A camera head hangs from a truss clamp by one M10 bolt, which enters its base from below by 10 to 20 mm. I need the piece that this bolt screws into.

It sits in a 15.2 mm hole through a 1.5 mm steel floor and a 6 mm aluminium plate beneath it. The clamp must bear on that plate, never on your piece. Tightening may pull the bolt with 5 kN, and the piece must stay put when the bolt is out.

Mains wiring and loose leads lie above the floor, so no bolt end may come through. A power supply stands 12 mm from the bolt's axis. The floor is welded and painted afterwards. 300 a year, indoors.

This is a closed nut with a flange, turned from S235 bar, which welds to the steel floor. The flange, 20 mm across and 3 mm thick, lies on top of the floor and leaves 2 mm to the power supply.

Below it a 15 mm spigot goes down 7 mm. Floor and plate together are 7.5 mm, so it ends 0.5 mm inside and the clamp pulls against the plate.

The M10 thread is 20 mm deep, to take the longest bolt. The 8.5 mm tapping hole runs 3 mm further and ends flat, and 2 mm of solid end keeps the bolt away from the wiring. The bottom of the hole must be finished with a flat-ended drill or cutter: the point of an ordinary drill reaches 2.6 mm deeper and would break through that end.

At 5 kN the flange shears over π × 15 × 3 = 141 mm², which is 35 MPa. The threaded wall has 98 mm², so 51 MPa. Both are far below the steel's 235. Weld and paint follow with the floor, with the thread masked.

The part in FreeCAD (millimetres):

```python
"""Bolt cap."""

import FreeCAD as App
import Part
from FreeCAD import Vector

LEAD_IN = 0.4
RIG_THREAD, RIG_TAP_DRILL, RIG_PITCH, RIG_DEPTH = 10, 8.5, 1.5, 20  # the M10 bolt of a truss clamp may enter 10 to 20
CAP_D, CAP_FLANGE, CAP_FLANGE_T, CAP_SPIGOT_L, CAP_H = 15, 20, 3, 7, 18  # a closed steel nut for that bolt, which squeezes floor and plate against the clamp


def turned(outline, lead_ins=(), size=LEAD_IN):
    """A body about z from its half section (diameter, z); the corners listed get a lead-in chamfer."""
    corners = [Vector(d / 2, 0, z) for d, z in outline]
    half = []
    for k, corner in enumerate(corners):
        if k in lead_ins:
            for neighbour in (corners[k - 1], corners[(k + 1) % len(corners)]):
                half.append(corner + (neighbour - corner).normalize() * size)
        else:
            half.append(corner)
    face = Part.Face(Part.makePolygon(half + [half[0]]))
    return face.revolve(Vector(0, 0, 0), Vector(0, 0, 1), 360)


mouth, end = -CAP_SPIGOT_L, RIG_DEPTH - CAP_SPIGOT_L
floor = end + 2 * RIG_PITCH

result = turned([(RIG_THREAD, mouth), (CAP_D, mouth), (CAP_D, 0), (CAP_FLANGE, 0), (CAP_FLANGE, CAP_FLANGE_T), (CAP_D, CAP_FLANGE_T), (CAP_D, CAP_H), (0, CAP_H),
               (0, floor), (RIG_TAP_DRILL, floor), (RIG_TAP_DRILL, end), (RIG_THREAD, end)], (0, 1, 4, 6))
Part.show(result)
```
